- Closes a round service opening at one end of a hollow robot arm, where the cable set comes out. The cables carry plugs at both ends, and the cover must come off without unplugging them.
- Datum: the opening's centre. The opening is 212 mm across, in a machined face about 252 mm across.
- Six M6 threads on a 234 mm circle, every 60°.
- A split cable gland sits on the outside, centred: flange 78 mm, four holes for M5 on a 66 mm circle at 45° to the first M6 thread. The cables need a 50 mm hole.
- Load: the cables' pull and twist through the gland.
- Weld spatter and dust.
- Each robot has two such openings; 800 openings are closed a year.

A one-piece disc would have to be threaded over the plugs. I therefore cut the cover in two equal halves that close round the cables, so one drawing serves all four pieces in a robot, 1,600 a year.

Each half is laser-cut from 4.76 mm S235 plate and painted. Its outer diameter is 250 mm, which overlaps the opening by 19 mm all round. Three 6.6 mm holes fall in each half, and the seam between the halves is 0.4 mm wide; sealant closes it.

The gland's M5 threads are tapped straight into the plate, two in each half. At 4.76 mm it gives them six turns, so there are no loose nuts inside the arm. The gland's flange, with its own split turned square to the seam, also ties the halves together in the middle.

The model, in build123d:

```python
"""Link cover. Half a disc: two close round the cable set, and come off without it."""

import math
from collections import namedtuple
from build123d import *

Pad = namedtuple("Pad", "face d stock", defaults=(6,))  # a round machined face
Flat = namedtuple("Flat", "face length width stock", defaults=(6,))  # an oblong machined face
Seat = namedtuple("Seat", "face d depth lead", defaults=(0.8,))  # a bore with its lead-in
Taps = namedtuple("Taps", "face at d depth")
Reamed = namedtuple("Reamed", "face at d depth sink", defaults=(None,))  # blind holes for pins
Slots = namedtuple("Slots", "face at d depth length")  # for dowels; they lie along the face's x
OilWay = namedtuple("OilWay", "face at d depth length")  # a plug's thread, drilled on into an oil room
Notch = namedtuple("Notch", "face at d pilot depth", defaults=(((0, 0),), 5, 1.6, 3))  # the 90 degree seat that a gauge's pin feels
PITCH = {3: 0.5, 4: 0.7, 5: 0.8, 6: 1, 8: 1.25, 10: 1.5, 12: 1.75, 16: 2, 23: 1, 28: 1.5}
TAP_DRILL = {3: 2.5, 4: 3.3, 5: 4.2, 6: 5, 8: 6.8, 10: 8.5, 12: 10.2, 16: 14}
CLEAR = {3: 3.4, 4: 4.5, 5: 5.5, 6: 6.6, 8: 9, 10: 11, 12: 13.5, 16: 17.5, 20: 22}
REAMING = 0.2  # left by the drill
X, Y, Z = Vector(1, 0, 0), Vector(0, 1, 0), Vector(0, 0, 1)


def facing(out, x=0, y=0, z=0, along=None):
    """A face through (x, y, z) that looks along out."""
    return Plane((x, y, z), x_dir=along or (Z if abs(out.X) > 0.99 else X), z_dir=out)


def polar(r, degrees):
    return r * math.cos(math.radians(degrees)), r * math.sin(math.radians(degrees))


def ring(d, count, start=0):
    return [polar(d / 2, start + 360 * k / count) for k in range(count)]


LINK_LENGTH = 850
Reducer = namedtuple("Reducer", "d pilot circle bolts flange back nose out hub out_circle out_bolts race pins pin throw disc module sun planet")
AXIS_GEAR = Reducer(325, 284, 304, 16, 30, 30, 72, 80, 220, 175, 9, 266, 126, 10, 2.2, 18, 1.5, 16, 62)
ELBOW_GEAR = Reducer(280, 240, 260, 12, 25, 26, 58, 65, 186, 135, 6, 224, 106, 8, 1.8, 14, 1.5, 15, 48)
GLAND_HOLE = 50
GLAND_HOLES = ring(66, 4, 45)
LINK_FAR = 290
HUBS = ((0, 172, 113, AXIS_GEAR), (LINK_LENGTH, 145, 123, ELBOW_GEAR))  # z, radius, y of the skirt's edge, reducer
COVER_D = 250
COVER_SHEET = 4.76
COVER_SEAM = 0.4
COVER_FACES = [Pad(facing(Y, 0, LINK_FAR, z), COVER_D + 8) for z, *_ in HUBS]
COVER_TAPS = [Taps(pad.face, ring(234, 6), 6, 13) for pad in COVER_FACES]
COVER_GLAND_TAPS = Taps(facing(Z, z=COVER_SHEET), [p for p in GLAND_HOLES if p[0] > 0], 5, COVER_SHEET)


def outline(points):
    """A polygon; a third number rounds that corner."""
    with BuildSketch(mode=Mode.PRIVATE) as sketch:
        Polygon(*[p[:2] for p in points], align=None)
        for p in (p for p in points if len(p) > 2):
            fillet(sketch.vertices().sort_by_distance(p[:2])[0], p[2])
    return sketch.face()


def spun(points, face=Plane.XY):
    """The solid that an outline of (radius, height) sweeps about a face's normal."""
    return Solid.revolve(face * (Plane.XZ * outline(points)), 360, Axis(face.origin, face.z_dir))


def drilled(d, start, end):
    """The half section of a drilled hole from one depth to another, with the drill's point."""
    return [(d / 2, -start), (d / 2, -end), (0, -end - d / 2 * math.tan(math.radians(20)))]


def cutters(feature):
    """The metal that a machined feature takes away."""
    face = feature.face
    if isinstance(feature, Flat):
        return [face * Solid.make_box(feature.length, feature.width, feature.stock, Plane((-feature.length / 2, -feature.width / 2, 0)))]
    if isinstance(feature, Slots):
        with BuildSketch(face, mode=Mode.PRIVATE) as slots:
            with Locations(*feature.at):
                SlotOverall(feature.length, feature.d)
        return [Solid.extrude(slot, -face.z_dir * feature.depth) for slot in slots.sketch.faces()]
    r = feature.d / 2
    if isinstance(feature, Pad):
        return [Solid.make_cylinder(r, feature.stock, face)]
    if isinstance(feature, Seat):
        mouth = [(r + feature.lead, 0), (r, -feature.lead)] if feature.lead else [(r, 0)]
        return [spun([(0, 0), *mouth, (r, -feature.depth), (0, -feature.depth)], face)]
    if isinstance(feature, (Taps, OilWay)):
        deep = feature.length if isinstance(feature, OilWay) else feature.depth + 2 * PITCH[feature.d]
        profile = [(r, 0), (r, -feature.depth), *drilled(TAP_DRILL[feature.d], feature.depth, deep)]
    elif isinstance(feature, Notch):
        profile = [(r, 0), *drilled(feature.pilot, r - feature.pilot / 2, feature.depth)]
    else:
        mouth = [(feature.sink[0] / 2, 0), (feature.sink[0] / 2, -feature.sink[1]), (r, -feature.sink[1])] if feature.sink else [(r, 0)]
        floor = drilled(round(feature.d - REAMING, 1), feature.depth, feature.depth + 1) if isinstance(feature, Reamed) else [(0, -feature.depth)]
        profile = [*mouth, (r, -feature.depth), *floor]
    hole = spun([(0, 0), *profile])
    return [face.location * Pos(*p) * hole for p in feature.at]


def machine(*features):
    add([solid for feature in features for solid in cutters(feature)], mode=Mode.SUBTRACT, clean=False)


def punched(spots, d):
    with Locations(*spots):
        Circle(d / 2, mode=Mode.SUBTRACT)


with BuildPart() as cover:
    with BuildSketch():
        Circle(COVER_D / 2)
        punched([(0, 0)], GLAND_HOLE)
        punched(COVER_TAPS[0].at, CLEAR[6])
        split(bisect_by=Plane.YZ.offset(COVER_SEAM / 2))
    extrude(amount=COVER_SHEET)
    machine(COVER_GLAND_TAPS)

result = cover.part
```
